A vacuum pump's motor and bearing give off 16 W into its round aluminium base. Your part takes that heat to cooling water, and no water may come near a wall of the vacuum.

The base is 91 mm across. Two M3 threads enter it radially, one above the other, 11.5 mm apart; heights count from midway between them. A groove 4.5 mm wide runs round the base from -8 to -3.5 mm. The base ends at -29 and +26 mm.

Water comes at 15 L/h, up to 20 °C and 4 bar; test at 5. Two hose nozzles screw in from opposite sides, level with each other. Each has a 12 mm hexagon, an M8 x 1 shank 10 mm long, and an O-ring 9.5 mm across outside in a groove 6.5 mm across, which runs from 1.2 to 3.2 mm from the hexagon.

The block must come off without opening the vacuum. Stay within 70 mm of the pump's axis. 3,000 a year.

A separate block keeps the water outside the vacuum walls. It is milled from brass C360, which conducts heat well and cuts easily, and is nickel-plated against corrosion.

One side is a saddle of 45.5 mm radius that fits the base. The block is 56 mm long and 20 mm high. Less the groove, it touches over about 60 x 15.5 mm = 930 mm². At 15 L/h, 16 W warms the water by 16/17.5 = 0.9 K.

The block is only 8 mm thick in the middle. A straight 3.5 mm hole on the nozzles' axis would leave 0.25 mm to the saddle. So two holes, slanted by 6 degrees, meet in front of it, where about 2 mm is left on either side.

The two sunk screw heads stay 1.1 mm from the water.

Each nozzle hole has a smooth 8.8 mm mouth that squeezes the O-ring's 1.5 mm cord to 1.15 mm. It flares to 10.2 mm, so the ring enters uncut.

The part in CadQuery (millimetres):

```python
"""Water block."""

from math import cos, radians, sin, tan
import cadquery as cq

M8F = (8, 1)  # diameter and pitch
M3_CLEAR = 3.4
M3_HEAD_ROOM = 6
SEAL_LEAD_IN, SEAL_CONE = 1.2, 60  # depth and angle of the mouth of a seal bore, which opens wider than its O-ring
SEAL_FLARE = SEAL_LEAD_IN * tan(radians(SEAL_CONE / 2))
BODY_D = 91
BLOCK_L = 56
BLOCK_H = 20
BLOCK_FRONT = 53.5
BLOCK_SCREW_PITCH = 11.5
BLOCK_SINK = 3.3
NOZZLE_Y = 47.5
WATER_D, WATER_Y, WATER_SLANT = 3.5, 49.5, 6  # two slanted holes meet in front of the saddle
NOZZLE_GROOVE_Z = -3.2
NOZZLE_MOUTH_D = 8.8
NOZZLE_TAPPING = (M8F, 11.5, 13.1)  # thread, its depth and the drilled depth

BLOCK_ENDS = [
    cq.Plane(origin=(side * BLOCK_L / 2, -NOZZLE_Y, 0), xDir=(0, 0, 1), normal=(side, 0, 0)) for side in (-1, 1)
]


def tapped(plane, tapping):
    """The room of a blind tapped hole under a plane."""
    (d, pitch), depth, drilled = tapping
    thread = cq.Workplane(plane).circle(d / 2).extrude(-depth)
    core = cq.Workplane(plane).circle(round(d - pitch, 1) / 2).extrude(-drilled)
    return thread.union(core)


block = (
    cq.Workplane("XY", origin=(0, -BLOCK_FRONT, 0))
    .box(BLOCK_L, BLOCK_FRONT, BLOCK_H, centered=(True, False, True))
    .cut(cq.Workplane("XY").circle(BODY_D / 2).extrude(BLOCK_H, both=True))
)

for end in BLOCK_ENDS:
    block = (
        block.copyWorkplane(cq.Workplane(end))
        .cskHole(NOZZLE_MOUTH_D, NOZZLE_MOUTH_D + 2 * SEAL_FLARE, SEAL_CONE, depth=-NOZZLE_GROOVE_Z)
        .cut(tapped(end, NOZZLE_TAPPING))
    )

for angle in (WATER_SLANT, 180 - WATER_SLANT):
    out = cq.Vector(cos(radians(angle)), sin(radians(angle)), 0)
    start = cq.Plane(origin=cq.Vector(0, -WATER_Y, 0) - out * 0.5, xDir=(0, 0, 1), normal=out)
    block = block.cut(cq.Workplane(start).circle(WATER_D / 2).extrude(BLOCK_L / 2))

block = (
    block.copyWorkplane(cq.Workplane("XZ", origin=(0, -BLOCK_FRONT, 0)))
    .pushPoints([(0, -BLOCK_SCREW_PITCH / 2), (0, BLOCK_SCREW_PITCH / 2)])
    .cboreHole(M3_CLEAR, M3_HEAD_ROOM, BLOCK_SINK)
)

result = block
```
